Three infrared parts look out through a toy robot's chest: an emitter, a receiver and another emitter, side by side at 10 mm pitch. Each needs a surround that keeps the emitters' light from reaching the receiver sideways, and that looks neat from outside.

Heights are from the circuit board's front face. The shell has a flat seat 7.9 mm up, round each hole. The hole is 7.1 mm across at the seat and narrows slightly to the outside, about 11.8 mm up round the middle hole. The chest curves back to both sides, so at the far lower edge of each outer hole the outside is only about 10.9 mm up. The surround may stand up to 1 mm proud. Keep a room 6.5 mm across and 6 mm high free over the board for the infrared part, and at least 4 mm of clear opening at the front.

The board is screwed on from behind after the surrounds are in. One design serves all three places: 300,000 a year.

The surround is a stepped tube in black ABS, since a white or clear one would let infrared through its wall. It is injection moulded.

Its foot stands on the board and its shoulder meets the shell's seat 7.9 mm up, so the two trap it without any fastener. The foot is 9.6 mm across, which leaves 0.4 mm to the next one at 10 mm pitch. The nose is 6.9 mm at the shoulder and 6.8 mm near its end, to follow the narrowing hole. It ends 11.8 mm up, about flush at the middle hole, and stands at most 0.9 mm proud at the far lower edge of the two outer holes. A nose 0.5 mm longer would stand about 1.4 mm proud there, 0.4 mm more than allowed.

Inside, the bore goes from 7.7 mm at the board to 6.6 mm at 6.1 mm up, which clears the infrared part. It then closes to 4.2 mm just behind the front and flares again to the face. The mould's core pin reaches up to that narrowest place and meets the cavity there, so no undercut is left.

The part in FreeCAD (millimetres):

```python
"""Bezel."""

import FreeCAD as App
import Part
from FreeCAD import Vector

SENSOR_Z = 197.4
BEZEL_D = 7
BEZEL_SEAT, BEZEL_FACE = -29.3, -33.2
BOARD_T = 1.2
CHEST_BOARD_AT = (0, -20.2, SENSOR_Z)


def make_bezel():
    """Stands on the chest board, z forward."""
    board = CHEST_BOARD_AT[1] - BOARD_T
    seat, face, r = board - BEZEL_SEAT, board - BEZEL_FACE, BEZEL_D / 2
    points = [
        (r + 0.35, 0),
        (r + 1.3, 0),
        (r + 0.8, seat),
        (r - 0.05, seat),
        (r - 0.1, face - 0.4),
        (r - 0.4, face),
        (r - 1, face),
        (r - 1.4, face - 0.6),
        (r - 1.3, seat + 1),
        (r - 0.9, seat - 0.2),
        (r - 0.85, seat - 1.1),
        (r - 0.2, seat - 1.8),
    ]
    outline = Part.makePolygon([Vector(x, 0, z) for x, z in points + points[:1]])
    return Part.Face(outline).revolve(Vector(0, 0, 0), Vector(0, 0, 1), 360)


result = make_bezel()
Part.show(result)
```
